- Holds the return spring's coil in a derailleur and can be removed with a spanner.
- Datum: outer face of the carrying ear; distances run inward along the axis.
- The ear is 5.2 mm thick, tapped M7 x 0.5 right through, with a 9.6 mm round face. The hole's mouth is countersunk at 90° to 8 mm across. The spindle goes in from outside, after the spring is in place.
- The coil lies from 7.5 to 17.7 mm. Its inside diameter is 7.2 mm, shrinking to 7.0 mm when fully wound.
- The coil must stay centred and free to wind. It can press sideways with about 100 N.
- Wet, salty surroundings; 200,000 a year.

Everything inward of the thread must first pass through the tapped hole. Its core is about 6.46 mm, so the arbor is 6.3 mm. That leaves 0.35 mm all round inside the fully wound coil.

The arbor ends 17.6 mm from the ear's face, level with the coil's far end. With 100 N as far out as the last turn, about 12 mm from the ear, the stress is 100 × 12/(π × 6.3³/32) = 49 MPa. Soft C10C is enough, so the spindle is cold headed, thread rolled and zinc plated, without hardening.

The thread runs 5.4 mm, through the whole ear. A 9 mm collar, 0.5 mm thick, seats on the ear's face, and a 7 mm hexagon above it takes the spanner.

The part in OpenSCAD (millimetres):

```openscad
// Spring spindle. Z = 0 is the ear's outer face, and inward is -Z.

$fn = 96;

SPINDLE_AF = 7;
SPINDLE_HEAD_H = 2;
SPINDLE_COLLAR_D = 9;
SPINDLE_COLLAR_H = 0.5;
SPINDLE_THREAD = 7;
SPINDLE_THREAD_L = 5.4;
SPINDLE_D = 6.3;  // arbor of the coil
SPINDLE_L = 17.6;
SPINDLE_CHAMFER = 0.4;
eps = 0.01;

// A hexagon standing on z = 0, its upper corners turned off.
module hexagon(across_flats, height) {
    flat = across_flats / 2;
    corner = flat / cos(30);
    drop = (corner - flat) * tan(30);
    intersection() {
        cylinder(r = corner, h = height, $fn = 6);
        rotate_extrude()
            polygon([
                [0, -eps],
                [corner + 0.05, -eps],
                [corner + 0.05, height - drop],
                [flat - 0.05, height],
                [0, height]
            ]);
    }
}

module arbor() {
    r = SPINDLE_D / 2;
    rotate_extrude()
        polygon([
            [0, -SPINDLE_L],
            [r - SPINDLE_CHAMFER, -SPINDLE_L],
            [r, -SPINDLE_L + SPINDLE_CHAMFER],
            [r, 0],
            [0, 0]
        ]);
}

union() {
    cylinder(d = SPINDLE_COLLAR_D, h = SPINDLE_COLLAR_H);
    translate([0, 0, SPINDLE_COLLAR_H - eps])
        hexagon(SPINDLE_AF, SPINDLE_HEAD_H + eps);
    translate([0, 0, -SPINDLE_THREAD_L])
        cylinder(d = SPINDLE_THREAD, h = SPINDLE_THREAD_L + eps);
    arbor();
}
```
